Behind the slotted dark front panel of a medical cabinet, this part spreads the light of green LEDs and is the unbroken wall that keeps fingers and liquid from the lamp board. Heights count from the cabinet's floor: the panel is 193 mm wide and reaches from 0.5 to 714 mm, the LEDs' tops stand 9.3 mm behind its back, and fixing blocks fill the space from 60 mm either side of the middle outward, at heights of 24 to 80 and 654 to 710 mm. Two ribs 20 mm wide, centred 82 mm either side of the middle, back the part from 84 to 650 mm; a push of 250 N must not bring it onto the LEDs. The yearly need is 200.

Opal flame-retardant polycarbonate spreads the light and takes a push without cracking. The thickness is the real choice. Between the ribs the sheet spans 144 mm, and 250 N at one point bends 5 mm of it by about 0.017 × 250 × 144²/26,500 = 3.3 mm. There are 9.3 − 5 = 4.3 mm to the LEDs, so it stays clear. A 4 mm sheet would bend 6.5 mm with 5.3 mm of room, and touch.

The outline is a broad cross: 190 mm wide along the ribs, and 116 mm at both ends, where it passes between the fixing blocks with 2 mm to spare at each side and 4 mm above and below. It has no holes, because it is bonded to the panel's back and the wall must stay closed. CNC routing with a 6 mm cutter gives the notches and their 3 mm corners without a tool of their own; a laser would char polycarbonate of this thickness.

The part in CadQuery (millimetres):

```python
"""Diffuser. The cabinet's unbroken front wall, notched for the shells' lugs. 250 N between its ribs bend it 3.3 of the 4.3 to the LEDs, without the panel's help.
Here y counts from the ground, 148 below the cabinet's floor, and z = 0 is the face toward the LEDs."""

import cadquery as cq

GAP = 0.5
STRIP = 97
SHELL = 3
PANEL_TOP = 862
DIFFUSER_T = 5
RIB_Z = (232, 798)
CASTER_H = 125
BASE_T = 20
DECK = CASTER_H + BASE_T
FLOOR = DECK + SHELL
LUG_X = (60, 130)

PANEL_W = 2 * (STRIP - GAP)

wide, narrow, (low, high), ends = PANEL_W / 2 - 1.5, LUG_X[0] - 2, RIB_Z, (FLOOR + 2, PANEL_TOP - 2)
side = [(narrow, ends[0]), (narrow, low), (wide, low), (wide, high), (narrow, high), (narrow, ends[1])]

result = (
    cq.Workplane("XY")
    .polyline(side + [(-x, z) for x, z in side[::-1]])
    .close()
    .extrude(DIFFUSER_T)
    .edges("|Z")
    .fillet(3)
)
```
